The ring of a CT scanner tilts between two upright arms. This part sits on the left arm, holds the ring's bearing and carries the tilt drive. Origin: the tilt axis at the face toward the ring; z outward, y up.

- Bearing 6016 (80 × 125 × 22), held from outside by a retainer with four M6 on a 142 circle. It carries 2.3 kN downward and about 1.5 kN toward the ring.
- Arm top: flat at y −160, with M10 threads at x ±50 and ±138, z 50, and a Ø44 cable hole at x 0, z 44. Its two Ø8 dowel holes, at x ±84, z 50, are reamed together with the part's.
- Actuator: Ø80 body at x 113, y −86.8, with four screws on a 70 square. The gear centres are 142.5 apart. Torque on the ring is 290 N m, peak 480.
- Two M8×1 proximity switches, 86 from the axis, 30° above and below −x.
- The ring passes 13 mm behind. A cover of inside radius 162 closes over the part and is fixed to it.
- 60 a year.

What matters here is the distance between bearing and actuator, because it sets the gear mesh. I mill the head from 6061-T6 plate and cut both seats in one holding.

The plate is 25 mm thick: 22 for the bearing and a 3 mm shoulder behind it. The ring pulls 1.5 kN against that shoulder, and 1,500 / (π × 125 × 3) = 1.3 MPa of shear is little. The shoulder's bore is 115 mm.

A foot 16 mm thick reaches 72 mm outward over the arm's top and takes four M10 screws. With the outer ones 276 mm apart, the peak torque loads them with 480 / 0.276 = 1.7 kN. The ring's pull, 160 mm above the arm's top, tips the head about the foot's inner edge, 50 mm from the screws, and adds 1,500 × 160 / 50 / 4 = 1.2 kN to each. An M10 holds the 2.9 kN easily. Two 8 mm dowels at x ±84 keep the position. A 44 mm notch in the foot lets the cables up.

The top is an arch of 160 mm radius, which follows the cover, with three M5 threads in its rim to hold it.

CAD program (OpenSCAD, mm):

```openscad
// Pivot head. On the left arm: its bearing locates the ring, beside the tilt drive.
// Here z counts from the ring's centre, so the face toward the ring is at z 866.

$fn = 96;
eps = 0.01;

M5_PITCH = 0.8;
M5_DRILL = 4.2;
M10_CLEARANCE = 11;
LEAD_IN = 0.5;  // chamfer on bores, spigots and shaft ends
SEAM = -160;
HEAD_X = 866;
HEAD_T = 25;
HEAD_R = 160;
HEAD_FOOT = 72;
HEAD_FOOT_T = 16;
HEAD_SCREW_X = 916;
HEAD_SCREW_YS = [-138, -50, 50, 138];
HEAD_DOWEL_Y = 84;
CABLE_WAY = 44;
TILT_BEARING = [80, 125, 22];
RETAINER_PCD = 142;
MODULE = 2.5;
WHEEL_TEETH = 96;
PINION_TEETH = 18;
PINION_ANGLE = 52.5;
ACTUATOR_D = 80;
ACTUATOR_SCREWS = 70;
SWITCH_R = 86;
SWITCH_ANGLE = 30;

HEAD_FACE = HEAD_X + HEAD_T;
GEAR_CENTRES = MODULE * (WHEEL_TEETH + PINION_TEETH) / 2;
PINION_AT = [GEAR_CENTRES * sin(PINION_ANGLE), -GEAR_CENTRES * cos(PINION_ANGLE), 0];
SWITCH_LEAD = [-40, -112, HEAD_FACE];

// A hole down from the origin, open at the top.
module hole(d, depth) {
    translate([0, 0, -depth]) cylinder(d = d, h = depth + eps);
}

// A fitting bore with its lead-in.
module seat(d, depth) {
    hole(d, depth);
    translate([0, 0, -LEAD_IN])
        cylinder(r1 = d / 2, r2 = d / 2 + LEAD_IN + eps, h = LEAD_IN + eps);
}

// A plan with a round top about the origin and straight sides.
module arch(r, drop) {
    circle(r, $fn = 360);
    translate([-r, -drop]) square([2 * r, drop]);
}

module foot_holes(d, xs) {
    for (x = xs)
        translate([x, SEAM + HEAD_FOOT_T, HEAD_SCREW_X])
            rotate([-90, 0, 0]) hole(d, HEAD_FOOT_T + eps);
}

// The plate, its foot, the bearing's seat and shoulder, and the holes for the cover and the arm.
module pivot_plate() {
    difference() {
        union() {
            translate([0, 0, HEAD_X]) linear_extrude(HEAD_T) arch(HEAD_R, -SEAM);
            translate([-(HEAD_R - 8), SEAM, HEAD_X])
                cube([2 * (HEAD_R - 8), HEAD_FOOT_T, HEAD_FOOT]);
        }
        translate([-CABLE_WAY / 2, SEAM - eps, HEAD_FACE])
            cube([CABLE_WAY, HEAD_FOOT_T + 2 * eps, HEAD_FOOT - HEAD_T + eps]);
        translate([0, 0, HEAD_FACE]) {
            seat(TILT_BEARING[1], TILT_BEARING[2]);
            hole(TILT_BEARING[1] - 10, HEAD_T + eps);
        }
        for (a = [0, 90, 180])
            rotate([0, 0, a]) translate([HEAD_R, 0, HEAD_X + HEAD_T / 2]) rotate([0, 90, 0]) {
                hole(5, 12);
                hole(M5_DRILL, 12 + 3 * M5_PITCH);
            }
        foot_holes(M10_CLEARANCE, HEAD_SCREW_YS);
        foot_holes(8, [-HEAD_DOWEL_Y, HEAD_DOWEL_Y]);
    }
}

difference() {
    pivot_plate();

    // actuator bore and its screws
    translate(PINION_AT + [0, 0, HEAD_FACE]) {
        seat(ACTUATOR_D, HEAD_T + eps);
        for (x = [-1, 1], y = [-1, 1])
            translate([x * ACTUATOR_SCREWS / 2, y * ACTUATOR_SCREWS / 2, 0])
                hole(6, HEAD_T + eps);
    }

    // bearing retainer screws
    for (a = [0, 90, 180, 270])
        rotate([0, 0, a]) translate([RETAINER_PCD / 2, 0, HEAD_FACE]) hole(6, HEAD_T + eps);

    // tilt switches and their lead
    for (a = [180 - SWITCH_ANGLE, 180 + SWITCH_ANGLE])
        rotate([0, 0, a]) translate([SWITCH_R, 0, HEAD_FACE]) hole(8, HEAD_T + eps);
    translate(SWITCH_LEAD) hole(14, HEAD_T + eps);
}
```
